Each drone battery holds a stack of fourteen lithium pouch cells in a stiff plastic case. The pouches swell as they age, and they must not be shaken about.

- The stack is 66 mm wide, 437 mm long and 69.4 mm high.
- Between the stack and the case there is a 3 mm gap above and another below, each to be filled by one piece. The gap is 3 mm over the middle 53 mm of the width; beyond that the case steps out into a groove along each edge, where the gap is 6 mm.
- The cells slide into the case from one end with the pieces already in place.
- There are two batteries to an aircraft and 300 aircraft a year, so 1,200 pieces.
- Service is from -20 to +50 °C, with vibration from the rotors.

Pouches need a soft surface that spreads its push over their whole face. A rigid packer would load one spot, and an empty gap would let nearly 4 kg of cells hammer the case. I use a plain sheet of foam over and under the stack.

It is 3 mm thick, so it fills the gap without squeezing new cells and still slides in. If both sheets give way by half, the stack can grow 3 mm, about 4% of its height. That is too little to count on: pouch cells are commonly allowed 10% over their life, here 6.9 mm, which is more than both sheets' whole thickness. No sheet that fits a 3 mm gap can cure this, so the choice is the lead engineer's, and no sheet should be made before it. Either the cells' maker vouches for no more than 3 mm over the stack's life, and the sheet stays at 3 mm; or the stack comes down to 62.8 mm, which costs about a tenth of its charge, and each sheet goes up to 6.3 mm. Half of both sheets is then 6.3 mm, which is 10% of that lower stack. Until the choice is made, the sheet keeps to the gap that the brief gives, and the need to take the swelling is not met.

The sheet runs the stack's full 437 mm, so no pouch end is left bare. It is 62 mm wide, 2 mm short of the cells on each side, and its corners are rounded to 3 mm so that they do not catch on the way in. The case backs its middle 53 mm; the outer 4 mm on each side lies over the grooves and bears little. A flat outline needs no tool when cut by laser. Adhesive on both faces holds it to the cells and to the case, because an unsqueezed sheet has no grip of its own and the cells have 1.5 mm of room at each side. On the outer face it is a slow-setting glue, spread just before the stack goes in, so that it still slides.

CAD program (CadQuery, mm):

```python
"""Cell foam."""

import cadquery as cq

CELLS, CELLS_W, FOAM_T = (17.5, 454.5), 66, 3  # the foam over and under the pouches takes 3 mm of their swelling

result = (
    cq.Workplane("XY", origin=(0, sum(CELLS) / 2, 0))
    .rect(CELLS_W - 4, CELLS[1] - CELLS[0])
    .extrude(FOAM_T)
    .edges("|Z")
    .fillet(3)
)
```
